Holds a gear on a motor shaft that does not reach through it.

- Datum: the gear's lower end face. Its bore is 22 mm, with a 0.5 mm chamfer at its mouth and a keyway 6 mm wide and 2.8 deep running out at that end. The metal round the bore is solid to a diameter of 47 mm.
- The shaft ends 29 mm up inside the bore and has an M6 thread, 14 mm deep.
- The gear's other end rests against a shoulder on the shaft and should be pressed there with about 4 kN.
- A fixed steel face lies 4 mm below the datum. Nothing that turns may touch it.
- Up to 3,600 rpm, reversing, in grease.
- A fitter removes it with a hexagon key to change the gear.
- Needed: 600 a year.

Only 4 mm are free under the gear, less than the 6 mm height of an M6 head. The head therefore has to go up into the bore, and the cap becomes a small top-hat, turned from C45 in two chuckings and blackened.

Its flange is 32 mm across and 3 thick, which leaves 1 mm to the fixed face. Between the 0.5 mm chamfers on its rim and on the gear's bore, it bears on a ring 4 mm wide. A spigot of 21.8 mm reaches 10 mm up the bore and centres the cap to 0.1 mm.

The head sits in an 11 mm recess, on a floor 5 mm above the gear's end face, and stays 2 mm inside the flange. From there to the shaft are 24 mm, so an M6 × 35 has 11 mm of thread in it.

The head's bearing face is at least 9.4 mm across, and the chamfered mouth of the screw's hole is 7.6 mm, which leaves 24 mm². At 4 kN the head presses on its seat with 4,000 / 24 = 167 MPa. The flange shears at 4,000 / (π × 22 × 3) = 19 MPa. Both are low for C45.

The part in CadQuery (millimetres):

```python
"""Pinion cap."""

import cadquery as cq

start = -3
edge = 0.5  # chamfer on every outer corner

# outside
pinion_cap = (
    cq.Workplane("XY", origin=(0, 0, start))
    .circle(32 / 2)
    .extrude(-start)
    .faces("<Z or >Z")
    .chamfer(edge)
    .faces(">Z")
    .workplane()
    .circle(21.8 / 2)
    .extrude(10)
    .faces(">Z")
    .chamfer(edge)
)

# inside
pinion_cap = (
    pinion_cap.faces("<Z")
    .workplane()
    .cboreHole(6.6, 11, 5 - start)
    .edges(cq.selectors.RadiusNthSelector(0))
    .chamfer(edge)
    .faces("<Z")
    .edges(cq.selectors.RadiusNthSelector(0))
    .chamfer(edge)
)

result = pinion_cap
```
